A vent valve on a compressor's pump line needs a sealing face that shuts dry on a flat brass seat round a 7 mm hole. It sits in a brass recess, 9.5 mm across and 1.7 mm deep, and must stand proud of it by about 0.3 mm. A rod's 3 mm tip passes through its middle and rests on the recess floor; 2.1 mm back from that floor the rod steps up to 4 mm, which can keep the part from dropping out. Spring and air press it on the seat with up to 156 N, in oily air at up to 150 °C, and it has to let go cleanly after weeks shut. The yearly need is 30,000, plus spares.

Rubber could stick to the seat after weeks under load, so the ring is PTFE, with 25 % glass against creep. It bears between the 7 mm hole and its own 9.6 mm edge, 34 mm², so 156 N gives 4.6 MPa. The recess wall holds it from spreading.

It is 2 mm thick and stands 0.3 mm out of the recess. The outside is 0.1 mm larger than the recess, for a light press fit, and a 0.3 mm chamfer on the back edge leads it in.

The 3.2 mm hole clears the rod's tip but not its 4 mm shoulder, which sits 0.1 mm from the sealing face. If the press fit relaxes with heat, the ring still cannot leave. It is turned from rod, and the sealing side is simply faced.

The model, in CadQuery:

```python
"""Poppet seal."""

import cadquery as cq

EDGE = 0.3
SEAL_D, SEAL_HOLE, SEAL_H = 9.6, 3.2, 2  # walled in by the poppet, and trapped by the push rod's shoulder

seal = (
    cq.Workplane("XY")
    .circle(SEAL_D / 2)
    .extrude(SEAL_H)
    .faces(">Z")
    .edges()
    .chamfer(EDGE)
    .faces(">Z")
    .workplane(origin=(0, 0, SEAL_H))
    .hole(SEAL_HOLE)
)

result = seal
```
